A robot charges by driving its front against a dock. This part holds its two charging strips. Datum: robot's middle plane (x), top of the floor plate (z), outer face of the strips (y, inward).

- Strips: 66 x 12 x 2 mm, centred at z = 17 and 32.5, each with M3 studs at x = ±22 pointing inward. They carry 24 V and must be insulated.
- The outer shell is round, with a radius of 205 mm; in the middle it lies from y = 1.5 to 3. Its window is 70.8 x 31.8 mm, centred at z = 24.75, and it is drawn off forward.
- Two infrared receivers, 15 x 8 x 10 mm, look out at x = ±12, z = 49.5, with their faces at y = 2.5.
- Floor holes of 4.5 mm: x = -28, 0 and 28, y = 19.5, reached from below.
- A 16 mm post stands at x = 0, y = 38.5.
- A missed docking pushes inward on the upper strip with 400 N.
- 100 a year.

The strips need an insulator that is also a stiff bracket. Sintered PA12 does both, and 100 a year do not pay for a mould.

The part is an angle: a wall 80 x 58 x 5 mm on a foot 72 x 29 x 10 mm, with a 6 mm gusset at each end. 400 N at 32.5 mm height tips it with 13 N m. The foot's heel lies 22 mm behind the screws, so the three of them share 591 N, about 200 N each, which goes into M4 inserts from below. At the foot the two gussets alone see about 5 MPa.

A 70 x 31 mm nose fills the shell's window with 0.4 mm all round, so the shell slides off over it. The strips lie in pockets 1.5 mm deep and stand 0.5 mm proud. Two windows in the wall hold the receivers. The foot is notched in the middle, 1 mm clear of the post.

The part in build123d (millimetres):

```python
"""Contact carrier. The origin lies on top of the floor plate, at the centre of the shell's round front; the strips' outer face is at y = -206.5. STRIP_Z and IR_Z count from the ground, 30 lower."""

from build123d import *

FLOOR_Z = 26
PLATE_T = 4
FLOOR_TOP = FLOOR_Z + PLATE_T
IR_W = 15
IR_H = 8
IR_X = 12
IR_Z = 79.5
STRIP_L, STRIP_H, STRIP_T, STRIP_R, STRIP_Z, STUD_X = 66, 12, 2, 2, (47, 62.5), 22
CARRIER_FACE, CARRIER_BACK, CARRIER_NOSE = -206, -194, (70, 31)
CARRIER_WALL, CARRIER_FOOT, CARRIER_GUSSET = (80, 5, 58), (72, 29, 10), (6, 56)  # for a docking bump of 400 N
CARRIER_SCREWS = [(x, -187) for x in (-28, 0, 28)]
PILLAR_D = 16
SPACERS = [(-45, -70), (45, -70), (0, -168)]
UP = (0, 0, 1)
DOWN = (0, 0, -1)
BACK = (0, 1, 0)
RIGHT = (1, 0, 0)
HIGH = (Align.CENTER, Align.CENTER, Align.MAX)
CLEAR = {2.5: 2.9, 3: 3.4, 4: 4.5, 5: 5.5, 6: 6.6, 8: 9, 10: 11}


def seat(at, way=UP):
    """A place on a face; its z points out of the face."""
    return Location(Plane(at, x_dir=BACK if abs(way[0]) > 0.99 else Vector(RIGHT) - Vector(way) * Vector(way).X, z_dir=way))


def on(points, z, way=UP):
    return [seat((x, y, z), way) for x, y in points]


def facing(points, y, way):
    return [seat((x, y, z), way) for x, z in points]


def bore(places, d, depth):
    with Locations(*places):
        Cylinder(d / 2, depth, align=HIGH, mode=Mode.SUBTRACT)


def block(x, y, z, mode=Mode.ADD):
    """A box between the pairs x, y and z."""
    with Locations((sum(x) / 2, sum(y) / 2, sum(z) / 2)):
        Box(abs(x[1] - x[0]), abs(y[1] - y[0]), abs(z[1] - z[0]), mode=mode)


def rounded(width, length, radius, at=(0, 0), plane=Plane.XY):
    with BuildSketch(plane) as outline:
        with Locations(at):
            RectangleRounded(width, length, radius)
    return outline.sketch


(wall_w, wall_t, wall_h), (foot_w, foot_l, foot_h), (gusset_t, gusset_h) = CARRIER_WALL, CARRIER_FOOT, CARRIER_GUSSET
middle, front, heel = sum(STRIP_Z) / 2 - FLOOR_TOP, CARRIER_BACK - wall_t, CARRIER_BACK + foot_l
with BuildPart() as carrier:
    with BuildSketch(Plane.YZ) as angle:
        Polygon((front, 0), (heel, 0), (heel, foot_h), (CARRIER_BACK, foot_h), (CARRIER_BACK, wall_h), (front, wall_h), align=None)
        fillet(angle.vertices().sort_by_distance((CARRIER_BACK, foot_h))[0], 3)
    extrude(amount=foot_w / 2, both=True)
    block((-wall_w / 2, wall_w / 2), (front, CARRIER_BACK), (0, wall_h))
    for side in (-1, 1):
        with BuildSketch(Plane.YZ.offset(side * (foot_w - gusset_t) / 2)):
            Polygon((CARRIER_BACK, foot_h), (heel, foot_h), (CARRIER_BACK, gusset_h), align=None)
        extrude(amount=gusset_t / 2, both=True)
    with BuildSketch():  # room for the 16 mm post
        SlotCenterPoint((0, heel), SPACERS[2], PILLAR_D + 2)
    extrude(amount=foot_h, mode=Mode.SUBTRACT)
    extrude(rounded(*CARRIER_NOSE, 3.6, (0, middle), Plane.XZ.offset(198)), -CARRIER_FACE - 198)
    for z in STRIP_Z:
        extrude(rounded(STRIP_L + 0.6, STRIP_H + 0.6, STRIP_R + 0.3, (0, z - FLOOR_TOP), Plane.XZ.offset(-CARRIER_FACE)), 0.5 - STRIP_T, mode=Mode.SUBTRACT)
    bore(facing([(x, z - FLOOR_TOP) for x in (-STUD_X, STUD_X) for z in STRIP_Z], CARRIER_BACK, BACK), CLEAR[3], 15)
    for x in (-IR_X, IR_X):
        extrude(rounded(IR_W + 0.2, IR_H + 0.2, 0.6, (x, IR_Z - FLOOR_TOP), Plane.XZ.offset(190)), 12, mode=Mode.SUBTRACT)
    bore(on(CARRIER_SCREWS, 0, DOWN), 5, 8)

result = carrier.part
```
